- Job: hold the edge of a drone's plastic canopy to the body's floor plate, so that the canopy can be taken off from outside.
- Datum: the plate's top face, and the line where the canopy's inside meets it.
- Plate: 3 mm thick, with two M3 clearance holes 12 mm apart, 8.5 mm inboard of that line. The plate's edge lies 1.3 mm inboard of it.
- Canopy: 2 mm wall that leans inward by 3°. Its M3 screw enters square to the wall, 8 mm up and midway between the plate's holes.
- Load: a hand's pull of 100 N on one canopy screw.
- Spray, washing and crop chemicals.
- 800 a year.

The block has to turn a flat plate into a seat for a wall that leans 3°. I make it from 6061 strip with one long side bevelled by 3°, so sawing to 20 mm length gives the finished shape and only drilling and tapping remain.

It is 14 mm high and 13 mm deep at the foot. Two M3 threads run up through it, 12 mm apart, and the canopy's thread goes in square to the sloping face, 8 mm up. It passes between the other two with 3 mm of metal on each side.

A 100 N pull tips the block about the plate's edge. The plate's screws lie 7.2 mm inboard of that edge and share 100 x 8 / 7.2 = 111 N, little for two M3 threads. All the holes go right through, so there are no blind threads to clean.

The model, in FreeCAD:

```python
"""Canopy block. y up; its sloping face lies against the canopy."""

import math

import FreeCAD as App
import Part
from FreeCAD import Vector


def sin(degrees):
    return math.sin(math.radians(degrees))


def cos(degrees):
    return math.cos(math.radians(degrees))


def tan(degrees):
    return math.tan(math.radians(degrees))


CANOPY_DRAFT = 3
BLOCK_L = 20
BLOCK_W = 13
BLOCK_H = 14
BLOCK_SCREW_Y = 6
BLOCK_SCREW_Z = 8
BLOCK_SCREW_X = 8.5


def rod(d, z0, z1, origin, axis):
    """A cylinder along axis, from z0 to z1, measured from origin."""
    return Part.makeCylinder(d / 2, z1 - z0, origin + axis * z0, axis)


BLOCK_SECTION = [(0, 0), (-BLOCK_H * tan(CANOPY_DRAFT), BLOCK_H), (-BLOCK_W, BLOCK_H), (-BLOCK_W, 0)]
BLOCK_FACE = (
    Vector(-BLOCK_SCREW_Z * tan(CANOPY_DRAFT), BLOCK_SCREW_Z, 0),
    Vector(-cos(CANOPY_DRAFT), -sin(CANOPY_DRAFT), 0),
)

points = [Vector(x, y, -BLOCK_L / 2) for x, y in BLOCK_SECTION]
block = Part.Face(Part.makePolygon(points + points[:1])).extrude(Vector(0, 0, BLOCK_L))

screws = [BLOCK_FACE] + [(Vector(-BLOCK_SCREW_X, 0, side * BLOCK_SCREW_Y), Vector(0, 1, 0)) for side in (1, -1)]
for origin, axis in screws:
    block = block.cut(rod(3, -1, BLOCK_H + 1, origin, axis))

result = block
Part.show(result)
```
